Needed 600 times a year: the pinion on the motor that turns a heavy robot about its base. The datum is the motor's mounting face, with distances down the shaft. The shaft is 35 mm in diameter, from a shoulder at 2 to its end at 70, with a 10 mm key whose top is 20.5 from the axis and an M12 thread in the end for a 44 x 4 washer and a cap screw. The mating gear has 90 teeth of module 3 at 20°, lies between 60 and 86, and its axis is 172.5 mm away. Nothing may reach below 91, where a reducer starts. Motor and pinion are lowered together through an 88 mm hole. The motor gives 130 N m at peak and runs at 3,000 rpm in grease; the mesh should have about 0.12 mm of backlash.

The centre distance leaves no choice of teeth: 2 × 172.5 / 3 - 90 = 25. Their tip diameter is 81 mm, which passes the 88 mm hole.

At 130 N m the tooth force is 130 / 0.0375 = 3.5 kN, about 130 MPa at the root over the gear's 26 mm. Strength is easy; wear at 3,000 rpm is what asks for hard flanks. So it is 16MnCr5, turned, hobbed and case-hardened, with the bore ground afterwards. The teeth are 30 mm wide and overlap the gear by 2 at each end, so its full width always works.

A 60 mm shank reaches up to the shaft's shoulder. The shaft ends above the middle of the teeth, so washer and screw sit in a 46 mm recess, 17 deep. They need 16, and nothing stands out toward the reducer. Nearly 11 mm of steel remains between the recess and the tooth roots.

The model, in CadQuery:

```python
"""J1 pinion. z runs down the shaft from its shoulder, which lies 2 below the motor's mounting face."""

import math
import cadquery as cq


def polar(r, angle):
    return r * math.cos(math.radians(angle)), r * math.sin(math.radians(angle))


def tip(module, teeth):
    return module * (teeth + 2)


EDGE = 0.5
BACKLASH = 0.06
KEY_PLAY = 0.3
MOTOR_SHAFT = 35
MOTOR_SHAFT_LENGTH = 70
KEY_WIDTH = 10
KEY_TOP = 20.5
MOTOR_SHOULDER = 2
J1_PINION_MODULE = 3
J1_PINION_TEETH = 25
J1_PINION_WIDTH = 30
J1_MOTOR_Z = 426
CENTRE_GEAR_Z = 340
J1_PINION_LENGTH = J1_MOTOR_Z - MOTOR_SHOULDER - CENTRE_GEAR_Z + 2
J1_WASHER_Z = MOTOR_SHAFT_LENGTH - MOTOR_SHOULDER + 1
GEAR_Z = J1_PINION_LENGTH - J1_PINION_WIDTH
HUB_D = 60
WASHER_D = 46
INNER_CORNERS = [(HUB_D, GEAR_Z), (WASHER_D, J1_WASHER_Z)]


def half_tooth(module, teeth, r, backlash):
    """Half the angle that a 20 degree involute tooth spans at radius r."""
    base, involute = module * teeth / 2 * math.cos(math.radians(20)), lambda a: math.tan(a) - a
    return math.degrees((math.pi * module / 2 - backlash) / (module * teeth) + involute(math.radians(20)) - involute(math.acos(min(1, base / r))))


def tooth_gaps(module, teeth, start, end, backlash=BACKLASH):
    """The tooth gaps of a spur gear or spline; a tooth stands on +x."""
    radii = [module * (teeth / 2 + rise) for rise in (-1.25, -0.1, 1.25)]
    gaps = cq.Workplane("XY", origin=(0, 0, start))
    for k in range(teeth):
        middle = 360 * (k + 0.5) / teeth
        one, other = (
            [polar(r, middle + way * (180 / teeth - half_tooth(module, teeth, r, backlash))) for r in radii]
            for way in (-1, 1)
        )
        gaps = (
            gaps.moveTo(*one[0])
            .threePointArc(one[1], one[2])
            .lineTo(*other[2])
            .threePointArc(other[1], other[0])
            .close()
        )
    return gaps.extrude(end - start)


# turned blank, with its square outer edges chamfered
pinion = (
    cq.Workplane("XY")
    .circle(HUB_D / 2)
    .extrude(J1_PINION_LENGTH)
    .union(
        cq.Workplane("XY", origin=(0, 0, GEAR_Z))
        .circle(tip(J1_PINION_MODULE, J1_PINION_TEETH) / 2)
        .extrude(J1_PINION_WIDTH)
    )
    .faces(">Z")
    .workplane()
    .cboreHole(MOTOR_SHAFT, WASHER_D, J1_PINION_LENGTH - J1_WASHER_Z)
    .edges("%CIRCLE")
    .filter(lambda e: (round(2 * e.radius()), round(e.Center().z)) not in INNER_CORNERS)
    .chamfer(EDGE)
)

keyway = cq.Workplane("XY").box(
    KEY_TOP + KEY_PLAY, KEY_WIDTH, J1_PINION_LENGTH, centered=(False, True, False)
)

result = pinion.cut(keyway).cut(
    tooth_gaps(J1_PINION_MODULE, J1_PINION_TEETH, GEAR_Z, J1_PINION_LENGTH)
)
```
